A drone's camera gimbal hangs from two rails, thin tubes of phenolic laminate with 10 mm outside diameter and a 1 mm wall. One clamp design has to do two jobs: four hang the rails under the centre plate, and four, upside down, hang the gimbal's posts from the rails. That makes 2,400 a year.

From the rail's axis, the face that meets the plate or the post lies 12 mm away. An M4 thread enters there, square to the rail, and reaches 6 mm deep. On the opposite side the clamp must end within 12 mm as well, because in the upside-down position the plate is there. Neighbouring clamps stand 17 mm apart along the rail, and the outer ones 8 mm from its end.

The gimbal weighs about 1.7 kg, shared by four clamps; allow five times that for bumps. Users shift the gimbal along the rails to trim the balance. The tube must not be crushed.

Since users shift the gimbal, the clamp must loosen and grip again without marking a thin tube. A split ring does that: it closes all round the rail instead of pressing at one point. One M2.5 screw draws its 2 mm slit together.

Overtightened, it can still crush the tube. At 0.6 N m, usual for its size, the screw pulls 0.6 / (0.2 x 0.0025) = 1,200 N. The ring levers about its foot side, 6.5 mm beyond the axis, and presses with up to 1,200 x (8.2 + 6.5) / 6.5 = 2,700 N on two tube walls of 1 x 8 mm. That is 170 MPa, where phenolic tube bears about 100 MPa. So the screw must be tightened to 0.2 N m only, with a torque driver, and the user's instructions must say so. It then pulls 400 N, and the tube sees 57 MPa. Even if half the pull goes into closing the ring, friction of 0.2 on both sides holds 2 x 0.2 x 200 = 80 N along the rail.

The load is small, 1.7 x 9.81 x 5 / 4 = 21 N each, so space sets the sizes. The ring is 3 mm thick. On one side a foot, 12 mm wide, ends in the flat face at 12 mm. Its M4 thread runs through to the bore, 7 mm long for the 6 mm that enters. On the other side the two ears stop at 11.5 mm, which leaves 0.5 mm to the plate when the clamp is upside down. The pinch screw sits 8.2 mm from the axis, close to the tube.

Eight millimetres along the rail leave 9 mm between neighbours. The outline is the same all through, so it mills simply from aluminium 6061.

CAD program (build123d, mm):

```python
"""Rail clamp. About the rail, which lies along z; its foot points to +y."""

import math
from build123d import *

UP, DOWN = (Align.CENTER, Align.CENTER, Align.MIN), (Align.CENTER, Align.CENTER, Align.MAX)
CLEAR = {2.5: 2.9, 3: 3.4, 4: 4.5}
EDGE = 0.3
RAIL_D = 10
RAIL_DROP = 12
CLAMP_T, CLAMP_R, CLAMP_FOOT, CLAMP_EAR, CLAMP_SLIT, PINCH_Z = 8, 8, 12, (12, 11.5), 2, -8.2


def facing(x, y, z, way):
    """A place whose z axis points along way."""
    return Location(Plane((x, y, z), z_dir=way))


def lead_in(d):
    """Breaks the mouth of a bore that runs down from the current places."""
    Cone(d / 2, d / 2 + EDGE, EDGE, align=DOWN, mode=Mode.SUBTRACT)


def clamp_outline():
    with BuildSketch() as outline:
        Circle(CLAMP_R)
        Rectangle(CLAMP_FOOT, RAIL_DROP, align=(Align.CENTER, Align.MIN))
        Rectangle(*CLAMP_EAR, align=(Align.CENTER, Align.MAX))
        fillet([v for v in outline.vertices() if abs(math.hypot(v.X, v.Y) - CLAMP_R) < 0.01 and abs(v.Y) > 1], 3.5)
    return outline.sketch


with BuildPart() as clamp:
    with BuildSketch():
        add(clamp_outline())
        Circle(RAIL_D / 2, mode=Mode.SUBTRACT)
        Rectangle(CLAMP_SLIT, 20, align=(Align.CENTER, Align.MAX), mode=Mode.SUBTRACT)
    extrude(amount=CLAMP_T / 2, both=True)
    with Locations((0, 0, CLAMP_T / 2), facing(0, 0, -CLAMP_T / 2, (0, 0, -1))):
        lead_in(RAIL_D)
    with Locations(facing(0, 0, 0, (0, 1, 0))):
        Cylinder(2, RAIL_DROP, align=UP, mode=Mode.SUBTRACT)
    with Locations(facing(0, PINCH_Z, 0, (1, 0, 0))):
        Cylinder(CLEAR[2.5] / 2, CLAMP_EAR[0], align=UP, mode=Mode.SUBTRACT)
        Cylinder(1.25, CLAMP_EAR[0], align=DOWN, mode=Mode.SUBTRACT)

result = clamp.part
```
